Our fan motor has a 56 mm long stator core with 24 slots that open outward, through mouths 2.4 mm wide, toward the turning rotor. I need the piece that closes each slot under its mouth, so that no 0.6 mm enamelled wire can reach the steel lips or the rotor.

Measure depth from the underside of the lips. An insulating liner covers the slot's walls up to depth 0. It leaves 7.4 mm between its faces there; below, each wall leans in by 7.5°. It stands 3 mm out of the core at both ends, where the coils begin to turn.

Keep at least 3 mm of surface path between wire and core, and leave the slot to the copper. The piece slides in lengthwise with the coils; the stator is then varnished. Supply is 230 V, insulation class F (155 °C), and condensation can form at standstill. We need 480,000 a year.

A flat strip would stop the wires, but its edges would leave only a short path from copper to the lips. The wedge is therefore a U. Its web lies under the lips and its legs reach 4 mm down inside the liner, so a leakage current has to creep about 4 mm back up between the two papers.

It is 62 mm long, level with the liner, which gives the 3 mm asked for beyond each core face.

The legs lean 7.5° with the slot's walls. The web is 7.4 mm wide and the slot narrows to 6.3 mm at the legs' ends, so the wedge can't sink into the slot, and the lips keep it from leaving.

Aramid paper suits class F and takes varnish. At 0.3 mm thick, the section uses only about 4 mm² of the slot. The blank is cut on a steel-rule die and folded hot, with corners of 0.6 mm inside radius to avoid a sharp crease.

The model, in OpenSCAD:

```openscad
// Slot wedge, drawn in its place in the core: x runs outward from the stator's axis,
// the underside of the lips (depth 0) is at x = SLOT_TOP, and z = 0 is one face of the core.

$fn = 96;

STACK = 56;
STATOR_D = 92;
SLOTS = 24;
SLOT_AT = 35.5;
SLOT_R = 2.8;
SLOT_TOP = 44;
LINER_T = 0.25;
CUFF = 3;  // liners and wedges stand so far out of the core
WEDGE_T = 0.3;
WEDGE_R = 0.9;
WEDGE_LAP = 4;  // the wedge's legs lap the liner
HALF_SLOT = 180 / SLOTS;

// The room in a liner, with the wedge's round corners.
module lined_slot(inset = 0) {
    r = SLOT_R - LINER_T - inset;
    corner_r = WEDGE_R - inset;
    x = SLOT_TOP - WEDGE_R;
    // the corners' centres, with the slot's flanks tangent to all the arcs
    y = (r - corner_r + (x - SLOT_AT) * sin(HALF_SLOT)) / cos(HALF_SLOT);
    hull() {
        translate([SLOT_AT, 0]) circle(r);
        for (side = [-1, 1])
            translate([x, side * y]) circle(corner_r);
    }
}

module wedge_section() {
    difference() {
        lined_slot();
        lined_slot(WEDGE_T);
        square([2 * (SLOT_TOP - WEDGE_LAP), STATOR_D], center = true);
    }
}

module wedge() {
    translate([0, 0, -CUFF])
        linear_extrude(STACK + 2 * CUFF)
            wedge_section();
}

wedge();
```
